Two of these wheels drive the tracks of a panel washing robot, so 600 are needed a year, to run wet and at up to 70 °C. Each meshes with a T10 belt, 100 mm wide, with teeth 2.5 mm deep and 5.3 mm wide at the root, and a central guide rib 10 mm wide that reaches 9 mm in from the belt's inner land; the wheel's axis is 75 mm above the glass, and the belt's pitch line lies 6.56 mm inside its tread and 0.92 mm outside its land. From the wheel's inner face, the 20 mm shaft offers a seat from 34 to 82 mm with two opposite 6 mm keys, 45 long, for up to 20 N m at 60 rpm and 25 N m when a brake holds the shaft, while a fixed seal housing 50 mm across reaches 8.4 mm into the wheel.

The pitch radius is fixed at 75 - 6.56 = 68.44 mm. That is a circumference of 430 mm, so the wheel has 43 teeth.

I turn it from acetal, which runs wet without rust or grease, and hob the teeth. A stock module 3 hob cuts gaps 6.6 mm wide at the rim, enough for the belt's 5.3 mm teeth. They come out deeper than the belt needs, which does no harm and saves a special cutter.

A groove 11 mm wide and 9.5 mm deep guides the rib with 0.5 mm to spare on each side and below.

Acetal is soft, so the keys matter. At 25 N m each of the two presses on its keyway with about 11 MPa; a single key would press with twice that.

The rim is 96 mm wide, but the hub only needs the 48 mm of its seat. I dish the wheel to 108 mm diameter, 34 mm deep inside, which clears the seal housing, and 14 mm outside. Three 18 mm holes take out more weight.

The model, in FreeCAD:

```python
"""Drive wheel."""

import math
import FreeCAD as App
import Part
from FreeCAD import Vector

TRACK_PITCH = 10
TRACK_LAND = 0.92
RIB_W, RIB_H = 10, 9  # it reaches 9 into the wheel's groove
WHEEL_TEETH = 43
WHEEL_W = 96
WHEEL_PITCH_R = WHEEL_TEETH * TRACK_PITCH / math.tau
WHEEL_R = WHEEL_PITCH_R - TRACK_LAND
WHEEL_MODULE, WHEEL_SHIFT, WHEEL_BACKLASH = 3, 0.5, 0.2  # a stock hob cuts the T10 groove, 6.6 wide at the rim and 4.2 at the tips of the belt's teeth, but deeper
WHEEL_DISH_D, WHEEL_DISH_IN, WHEEL_DISH_OUT = 108, 34, 14  # diameter of both dishes, and their depths inside and outside
WHEEL_HOLES, WHEEL_HOLE_D, WHEEL_HOLE_R = 3, 18, 39
WHEEL_BORE = 20
KEYWAY = {5: (3, 2.3), 6: (3.5, 2.8)}  # DIN 6885: depth in the shaft and in the hub, by width
LEAD = 0.5  # lead-in chamfer of seats and shaft ends
SIDES = (1, -1)  # right, left


def ring_of(d, count, first=0):
    return [(d / 2 * math.cos(t), d / 2 * math.sin(t)) for t in (math.radians(first + k * 360 / count) for k in range(count))]


def chamfered(*corners):
    """The points (r, z) of a turned profile; a third number is the chamfer at that corner."""
    points = []
    for k, c in enumerate(corners):
        here = Vector(c[0], c[1], 0)
        ends = [here + (Vector(o[0], o[1], 0) - here).normalize() * c[2] for o in (corners[k - 1], corners[(k + 1) % len(corners)])] if len(c) > 2 else [here]
        points += [(round(e.x, 3), round(e.y, 3)) for e in ends]
    return points


def turn(*corners):
    """A profile revolved about z."""
    points = [Vector(r, 0, z) for r, z in corners]
    face = Part.Face(Part.makePolygon(points + points[:1]))
    return face.revolve(Vector(0, 0, 0), Vector(0, 0, 1), 360)


def hub_keyway(d, width, z, length, side=1):
    """The cutter of a keyway on the +x side of a bore, or on the other."""
    reach = d / 2 + KEYWAY[width][1]
    return Part.makeBox(reach, width, length, Vector(min(0, side * reach), -width / 2, z))


GROOVE_W = RIB_W + 1
GROOVE_Z0, GROOVE_Z1 = (WHEEL_W - GROOVE_W) / 2, (WHEEL_W + GROOVE_W) / 2
WHEEL_GROOVE_R = WHEEL_R - RIB_H - 0.5
HUB_Z0, HUB_Z1 = WHEEL_DISH_IN, WHEEL_W - WHEEL_DISH_OUT
WHEEL_HOLE_SPOTS = ring_of(2 * WHEEL_HOLE_R, WHEEL_HOLES, 180 / WHEEL_HOLES)


def wheel_profile(r):
    return chamfered((WHEEL_BORE / 2, HUB_Z0, LEAD), (WHEEL_DISH_D / 2, HUB_Z0), (WHEEL_DISH_D / 2, 0, 1), (r, 0, LEAD), (r, GROOVE_Z0), (WHEEL_GROOVE_R, GROOVE_Z0), (WHEEL_GROOVE_R, GROOVE_Z1), (r, GROOVE_Z1),
                     (r, WHEEL_W, LEAD), (WHEEL_DISH_D / 2, WHEEL_W, 1), (WHEEL_DISH_D / 2, HUB_Z1), (WHEEL_BORE / 2, HUB_Z1, LEAD))


def tooth_gap():
    """One hobbed gap of the drive wheel, on +x."""
    angle, rolling = math.radians(20), WHEEL_MODULE * WHEEL_TEETH / 2
    base, root = rolling * math.cos(angle), rolling - WHEEL_MODULE * (1.25 - WHEEL_SHIFT)
    tooth = WHEEL_MODULE * (math.pi / 2 + 2 * WHEEL_SHIFT * math.tan(angle)) - WHEEL_BACKLASH
    flank = []
    for r in (root, (root + WHEEL_R) / 2, WHEEL_R + 0.3):
        slant = math.acos(base / r)
        half = math.pi / WHEEL_TEETH - tooth / (2 * rolling) - (math.tan(angle) - angle) + math.tan(slant) - slant
        flank.append(Vector(r * math.cos(half), r * math.sin(half), 0))
    other = [Vector(p.x, -p.y, 0) for p in flank]
    edges = [
        Part.Arc(*other).toShape(),
        Part.LineSegment(other[-1], flank[-1]).toShape(),
        Part.Arc(*flank[::-1]).toShape(),
        Part.LineSegment(flank[0], other[0]).toShape(),
    ]
    return Part.Face(Part.Wire(edges))


wheel = turn(*wheel_profile(WHEEL_R))
gap = tooth_gap().extrude(Vector(0, 0, WHEEL_W))
wheel = wheel.cut([gap.rotated(Vector(0, 0, 0), Vector(0, 0, 1), k * 360 / WHEEL_TEETH) for k in range(WHEEL_TEETH)])
wheel = wheel.cut([Part.makeCylinder(WHEEL_HOLE_D / 2, WHEEL_W, Vector(x, y, 0)) for x, y in WHEEL_HOLE_SPOTS])
for side in SIDES:  # two keys spread the torque in the acetal
    wheel = wheel.cut(hub_keyway(WHEEL_BORE, 6, 0, WHEEL_W, side))

result = wheel
Part.show(result)
```
